At each end of its swing, a cassette holder's metal foot can be pushed back with 50 N, and this part is the soft face that it meets. It sits in a stainless post, in a round seat 9 mm across and 3.5 mm deep with a groove 9.4 mm across that runs from 1.4 to 2.6 mm above the seat's floor; the foot passes 4.5 mm above that floor and must not rub in normal running. The air is clean-room air, the part must stay in for years without glue, and 400 are needed a year.

Acetal is softer than the foot, slides well and sheds little, and it turns cleanly from rod. A mould wouldn't pay at 400 a year.

The pad is 4 mm high, so it stands 0.5 mm out of its seat and 0.5 mm short of the foot. Its body is 9.08 mm across, a light press fit. Plastic creeps and a press fit slackens, so a barb of 9.3 mm snaps into the seat's groove and holds the pad afterwards.

A cup 6 mm across and 2.5 mm deep in the top face leaves a 1.5 mm wall beside the barb, which can give as the pad goes in. The remaining ring of face is about 22 mm² after its chamfers, so 50 N presses it with 2.2 MPa.

The part in CadQuery (millimetres):

```python
"""Rest pad."""

import cadquery as cq

EDGE = 0.3  # broken edge
LEAD = 0.5  # lead-in chamfer
PAD_D = 9
PAD_H = 4
PAD_CUP_D = 6
PAD_CUP_DEPTH = 2.5
PAD_PRESS = 0.08
BARB_D = 9.3
BARB_Z = (1.4, 2.5)
BARB_LAND = 0.2
PAD_R = (PAD_D + PAD_PRESS) / 2
PAD_OUT = [(PAD_R - LEAD, 0), (PAD_R, LEAD), (PAD_R, BARB_Z[0]), (BARB_D / 2, BARB_Z[1] - BARB_LAND), (BARB_D / 2, BARB_Z[1]),
           (PAD_R, BARB_Z[1]), (PAD_R, PAD_H - EDGE), (PAD_R - EDGE, PAD_H)]
PAD_IN = [(0, 0), (0, PAD_H - PAD_CUP_DEPTH), (PAD_CUP_D / 2, PAD_H - PAD_CUP_DEPTH),
          (PAD_CUP_D / 2, PAD_H - EDGE), (PAD_CUP_D / 2 + EDGE, PAD_H)]

pad = (
    cq.Workplane("XZ")
    .polyline([*PAD_OUT, *reversed(PAD_IN)])
    .close()
    .revolve(360, (0, 0, 0), (0, 1, 0))
)

result = pad
```
